Please design the closure for a small PP sample tube. It must hold 2 bar after years at -80 °C, open and close in one turn, and work by hand or by a driver from above at up to 70 N mm.

Heights are from the tube's rim, in mm. The neck has a three-start outside thread, 7.85 x 0.75, down to -2.55, and a collar 8.4 across whose top is at -3.7. The bore is 6.5 from -2.5 to -0.6, then flares to 6.74 at the rim.

The driver has eight splines, 1.0 wide with rounded tips, 6.5 across, on a 5.0 core, and enters 2.5 deep. Tubes stand at 9 pitch, so neighbouring caps must clear, and a cover's ceiling is at +4.0. The cost allows no second part. Yearly need: 9.6 million.

With one part allowed, the seal has to be moulded into the cap. Medical PP is flexible enough for that and matches the tube.

- An open lip, 0.35 mm thick, reaches 2.3 mm into the bore. Its bead is drawn at 6.66 mm, 0.16 over the bore. The flare's 6.74 mm mouth takes it in freely, then squeezes it down to the bore; this drag takes part of the 70 N mm. Pressure spreads the lip and tightens it.
- The ceiling lands on the rim and ends the turn; the skirt's edge then stays 0.2 mm above the collar.
- The cap is 8.8 mm across, which leaves 0.2 mm to its neighbours and 0.475 mm of skirt over the thread. The 48 grip flutes are therefore only 0.03 mm deep at the bottom and deepen toward the thick top.
- The socket is 2.8 mm deep with eight splines, so the driver needs no room between caps. The cap rises 3.5 mm above the rim.
- In the injection mould the centre pin draws first, so the lip can bend inward and release its bead; the thread core then unscrews.

The part in FreeCAD (millimetres):

```python
"""Cap, heights from the skirt's edge; the tube's rim meets the ceiling at 3.5."""

import FreeCAD as App
import Part
from FreeCAD import Vector
from math import radians, tan

DRAFT = 0.5
BORE_D = 6.5
THREAD_D, THREAD_PITCH, STARTS = 7.85, 0.75, 3  # round closure thread, 0.25 deep
THREAD_L = STARTS * THREAD_PITCH  # shut in one turn
NECK_LEAD = 0.3
CAP_D, CAP_H, CAP_R, CAP_BAND = 8.8, 7, 0.6, 0.7
FLUTES, FLUTE_R, FLUTE, FLUTE_TILT = 48, 0.2, 0.03, 0.8  # round flutes, shallow over the thread and deeper toward the top
SOCKET_D, SOCKET_LEAD, SPLINES, SPLINE_D, SPLINE_W = 5.2, 0.5, 8, 6.7, 1.2
CEILING_Z, CAP_WALL = 3.5, 0.7
LIP_D, LIP_T, LIP_Z = BORE_D, 0.35, 1.2  # open sealing lip, which the pressure inside spreads
BEAD_D, BEAD_Z, BEAD_LAND = BORE_D + 0.16, 1.7, 0.15  # its bead, drawn unsqueezed, 2.5% over the bore
MOUTH_D, THREAD_Z = 7.95, CEILING_Z - NECK_LEAD - THREAD_L  # lead-in under the thread
AXIS = Vector(0, 0, 1)


def lean(height):
    """How far a drafted wall moves over this height."""
    return height * tan(radians(DRAFT))


def spline_outline(z):
    """The rounded outline of the spline on +x at this height."""
    corner = SPLINE_W / 3
    x_in, x_out = SPLINE_D / 2 - 1.5 * SPLINE_W + corner, SPLINE_D / 2 - corner
    y = SPLINE_W / 2 - corner
    arcs = [Part.makeCircle(corner - lean(CAP_H - z), Vector(cx, cy, z), AXIS, start, start + 90)
            for cx, cy, start in ((x_out, y, 0), (x_in, y, 90), (x_in, -y, 180), (x_out, -y, 270))]
    lines = [Part.makeLine(a.Vertexes[-1].Point, b.Vertexes[0].Point) for a, b in zip(arcs, arcs[1:] + arcs[:1])]
    return Part.Wire([edge for pair in zip(arcs, lines) for edge in pair])


floor_z, lip, lip_in = CEILING_Z + CAP_WALL, LIP_D / 2, LIP_D / 2 - LIP_T
section = [(0, CEILING_Z), (lip_in - lean(CEILING_Z - LIP_Z), CEILING_Z), (lip_in, LIP_Z), (lip - 0.1, LIP_Z),
           (BEAD_D / 2, BEAD_Z), (BEAD_D / 2, BEAD_Z + BEAD_LAND), (lip, 2 * BEAD_Z + BEAD_LAND - LIP_Z), (lip, CEILING_Z),
           (THREAD_D / 2, CEILING_Z), (THREAD_D / 2, THREAD_Z), (MOUTH_D / 2, 0), (CAP_D / 2, 0),
           (CAP_D / 2, CEILING_Z - 0.5), (CAP_D / 2 - lean(CAP_H - CEILING_Z + 0.5), CAP_H),
           (SOCKET_D / 2 + SOCKET_LEAD, CAP_H), (SOCKET_D / 2, CAP_H - SOCKET_LEAD),
           (SOCKET_D / 2 - lean(CAP_H - floor_z), floor_z), (0, floor_z)]
profile = Part.Face(Part.makePolygon([Vector(x, 0, z) for x, z in section + section[:1]]))
cap = profile.revolve(Vector(0, 0, 0), AXIS, 360)
rim = max((e for e in cap.Edges if e.CenterOfMass.z > CAP_H - 0.001), key=lambda e: e.Length)
cap = cap.makeFillet(CAP_R, [rim])

flute = Part.makeCylinder(FLUTE_R, CAP_H)  # grip flutes
flute.Placement = App.Placement(Vector(CAP_D / 2 + FLUTE_R - FLUTE, 0, CAP_BAND),
                                App.Rotation(Vector(0, 1, 0), -FLUTE_TILT))
cap = cap.cut([flute.rotated(Vector(0, 0, 0), AXIS, i * 360 / FLUTES) for i in range(FLUTES)])

spline = Part.makeLoft([spline_outline(floor_z), spline_outline(CAP_H)], True, True)  # splines for the driver
cap = cap.cut([spline.rotated(Vector(0, 0, 0), AXIS, i * 360 / SPLINES) for i in range(SPLINES)])

result = cap.removeSplitter()
Part.show(result)
```
